At the rear of a propeller motor, an M5 screw with a 9.5 mm head, 2.75 mm high, pulls on the shaft's end, and this part passes its 2 kN to the rear bearing's inner ring, 12 mm bore and 15.8 mm outside. Measured from that ring's rear face, the shaft ends 1.6 mm inside the ring, and a closed firewall stands 5.1 mm behind, reached through a fixed 20 mm hole. Propeller thrust of 140 N also runs through it, at up to 8,060 rpm; 1,200 a year are needed.

The firewall leaves 5.1 mm, and the screw head takes 2.75 mm of it. A 1.6 mm flange keeps 0.75 mm clear. It is 15.6 mm across, so it bears on the inner ring alone, touches nothing fixed and passes out through the 20 mm hole.

A pilot of 11.9 mm, 0.8 mm high, centres it in the ring's bore. It stops 0.8 mm short of the shaft, so the clamping force goes into the ring and not into the shaft's end. The screw hole is 5.3 mm.

The screw head pushes near the middle and the ring holds near the edge, so a soft washer this thin could dish and lose its clamping force. Shear at the pilot's edge is only 2,000 / (π × 11.9 × 1.6) = 33 MPa; bending is what counts. I therefore turn it from stainless 420 bar, face it in a collet and harden it.

The model, in CadQuery:

```python
"""Retainer."""

import cadquery as cq

EDGE = 0.3  # broken edges
RETAINER_D, RETAINER_T, RETAINER_HOLE = 15.6, 1.6, 5.3
RETAINER_PILOT_D, RETAINER_PILOT_H = 11.9, 0.8

retainer = (
    cq.Workplane("XY", origin=(0, 0, -RETAINER_T))
    .circle(RETAINER_D / 2)
    .extrude(RETAINER_T)
    .faces(">Z")
    .workplane()
    .circle(RETAINER_PILOT_D / 2)
    .extrude(RETAINER_PILOT_H)
    .faces("<Z or >Z")
    .edges()
    .chamfer(EDGE)
    .faces(">Z")
    .workplane()
    .hole(RETAINER_HOLE)
)

result = retainer
```
